- Purpose: keeps gloved fingers off the adhesive under a handle of a PCR sealing sheet. It stays on the handle for good.
- The handle is clear film, 79.4 mm wide and 7.3 mm deep from its tear line (the datum), with outer corners of R1.6 and acrylic adhesive over its whole underside.
- Next to it, a release liner covers the rest of the sheet's adhesive and is stripped before use. Before that the two must meet without a gap.
- The user folds the handle back at the tear line to get at that liner. Its end should then stand free by roughly 1 mm.
- Dry depth to hold: 5 mm or more.
- Finger push while folding: about 0.6 N. Stripping the liner: about 0.8 N.
- Clean-room goods, 10 million a year.

The simplest cover is a piece of the release liner that is never removed. I make it from the same roll of siliconised kraft paper, 0.08 mm thick, slit lengthwise without nicking the film. The slit removes no material, so the two papers meet edge to edge. One die then cuts film and paper together, which makes this strip flush with the handle at its ends and its R1.6 outer corners, with nothing to line up.

The one free size is where the slit falls. I set it 0.95 mm outside the tear line. Folding the handle back then bares that much of the liner's end, and the backing keeps 7.3 - 0.95 = 6.35 mm of dry depth. The cost is a 0.95 mm line of bare adhesive beside the tear line once the liner has gone.

The handle's adhesive holds the strip. That bond to silicone is weak, but folding pushes the paper against the film and doesn't peel it. The pinch that peels the sheet off the plate does shear it, and that is to be tested.

The part in OpenSCAD (millimetres):

```openscad
// Tab backing. The end of the liner that stays on a tab and keeps gloves off the adhesive.
// Origin: middle of the strip's underside. The tear line is at x = -4.125; the top face meets the adhesive.

$fn = 96;

PAPER_T = 0.08;
SHEET_W = 79.4;
CORNER_R = 1.6;
BACKING_L = 6.35;

module strip() {
    hull() {
        // square end
        translate([-BACKING_L / 2, -SHEET_W / 2])
            square([BACKING_L - CORNER_R, SHEET_W]);

        // rounded end
        for (side = [-1, 1])
            translate([BACKING_L / 2 - CORNER_R, side * (SHEET_W / 2 - CORNER_R)])
                circle(r = CORNER_R);
    }
}

linear_extrude(height = PAPER_T)
    strip();
```
